The rails of a clothes rack end in short plastic stubs outside the uprights, and people hang bags there. Design the piece that closes a stub and keeps a strap or hanger from sliding off its end.

What it fits:
- A round end face of 23.5 mm diameter, centred on the rail's axis.
- A hole in that face, 15.8 mm deep and 19.8 mm across, with three lengthwise ribs that stand in to 19.2 mm. The ribs are chamfered at the mouth.

It is pushed in by hand, once, and must stay in when a bag knocks against it. It is at hand height, so it needs soft edges. The rack may be up to 900 mm wide and measures 801 mm over the two stubs. Volume: 400,000 a year, at the lowest possible cost.

The cheapest answer is a single PP moulding from a plain two-plate mould, with no undercut. A plate 3 mm thick covers the stub and rises to 20 mm above the rail's axis. That is 8 mm above the stub's surface, enough to stop a strap. Its outer edge is rounded at 1.5 mm. The edge towards the stub is rounded too, at 1 mm. Hands and straps touch it where the lip stands clear, and a square edge there would miss the need for soft edges. The rounding leaves 7 mm of flat lip to stop a strap. Below the lip it leaves a groove 1 mm wide against the stub, too narrow for a fingertip to enter. The mould parts at half the plate's thickness, so there is still no undercut.

Behind it is a plug 12 mm long, held by friction on the three ribs. The plug needs draft to leave the mould, so it tapers from 19.6 mm at the plate to 19.3 mm at the tip. It therefore starts 0.1 mm tight and ends 0.4 mm tight. That is a firm last push, which I accept to avoid a side core. The plug is hollow, with a 16 mm bore, which keeps its wall under 2 mm.

The part in OpenSCAD (millimetres):

```openscad
// End cap. A plate with a raised lip, on a hollow plug that points to -X.

$fn = 96;

LEAST_DRAFT = 0.7;
EDGE_R = 0.4;
FITTING_D = 23.5;
CAP_T = 3;
LIP_Z = 20;
BACK_R = 1;  // of the plate's edge towards the stub
PLUG_ROOT_D = 19.6;
PLUG_L = 12;
PLUG_BORE = 16;

eps = 0.01;

// The wall thins towards the tip, with draft both outside and in the bore
draft = PLUG_L * tan(LEAST_DRAFT);

// Points on an arc about c, from angle a0 to a1
function arc(c, r, a0, a1, n = $fn / 4) =
    [for (i = [0:n]) let (a = a0 + (a1 - a0) * i / n) c + r * [cos(a), sin(a)]];

// Round plate with both edges filleted, from z = 0 up
module disc() {
    r = FITTING_D / 2;
    front_r = CAP_T / 2;
    rotate_extrude()
        polygon(concat(
            [[0, 0]],
            arc([r - BACK_R, BACK_R], BACK_R, -90, 0),
            arc([r - front_r, CAP_T - front_r], front_r, 0, 90),
            [[0, CAP_T]]
        ));
}

module cap() {
    hull()
        for (z = [0, LIP_Z - FITTING_D / 2])
            translate([0, 0, z])
                rotate([0, 90, 0])
                    disc();
}

// Outside of the plug, sunk into the plate by eps
module plug() {
    rotate([0, -90, 0])
        rotate_extrude()
            polygon([
                [0, -eps],
                [PLUG_ROOT_D / 2, -eps],
                [PLUG_ROOT_D / 2, 0],
                [PLUG_ROOT_D / 2 - draft, PLUG_L],
                [0, PLUG_L]
            ]);
}

module bore() {
    // Round the corner between the bore and its floor
    r = 2 * EDGE_R;
    arc_x = PLUG_BORE / 2 + r * tan(LEAST_DRAFT) - r / cos(LEAST_DRAFT);
    tip_r = PLUG_BORE / 2 + draft;
    rotate([0, -90, 0])
        rotate_extrude()
            polygon(concat(
                [[0, 0]],
                arc([arc_x, r], r, -90, -LEAST_DRAFT),
                [[tip_r, PLUG_L], [tip_r, PLUG_L + eps], [0, PLUG_L + eps]]
            ));
}

difference() {
    union() {
        cap();
        plug();
    }
    bore();
}
```
